Front panel of a hand control box for a teaching robot; 120 a year. It is the side that users see and press, with thumbs pushing up to 20 N.

Behind it is a plywood frame, 110 mm wide and 66 mm high outside. Its top and bottom are 3 mm thick and its ends 9 mm. The panel closes this frame for good.

It carries four switches, a left and a right pair, each with a rocker below and a toggle above:
- Rocker: snaps into a cut-out 21.4 mm wide and 27.4 mm high in a 3 mm panel; its bezel covers 25 x 31 mm.
- Toggle: 6 mm threaded neck, 9 mm long, with a 10.5 mm washer and a nut in front. Its body behind is 13 mm wide and 8 mm high.

Leave room for fingers between left and right.

The rocker's snap wings call for a 3 mm panel, and the plywood frame for something that takes wood glue. Veneered plywood of 3 mm gives both, with a walnut front. Laser cutting makes outline and openings in one go, without tooling. The varnish leaves the strips bare where the frame is glued on.

The panel covers the whole frame, 110 x 66 mm. The switches sit 26 mm to either side of the middle, which keeps 30 mm of wood between the rocker cut-outs and sets the thumbs apart.

The rockers are centred 32 mm from the lower edge, so their bezels end at 47.5 mm. The toggles' 6.4 mm holes lie at 55.5 mm. That leaves 2.7 mm between bezel and washer, and 3.5 mm between the toggle's body and the frame's top.

The model, in CadQuery:

```python
"""Box face."""

import cadquery as cq

clear = {2: 2.4, 2.2: 2.7, 2.5: 2.7, 2.9: 3.4, 3: 3.2, 4: 4.5, 5: 5.5, 6: 6.4}
box_l = 110
box_h = 66
panel_t = 3
switch_x = 26
rocker_z = 32
toggle_z = 55.5
cutout = (21.4, 27.4)
SIDES = (-1, 1)

result = (
    cq.Workplane("XY")
    .center(0, box_h / 2)
    .rect(box_l, box_h)
    .center(0, -box_h / 2)
    .pushPoints([(s * switch_x, rocker_z) for s in SIDES])
    .rect(*cutout)
    .pushPoints([(s * switch_x, toggle_z) for s in SIDES])
    .circle(clear[6] / 2)
    .extrude(-panel_t)
)
```
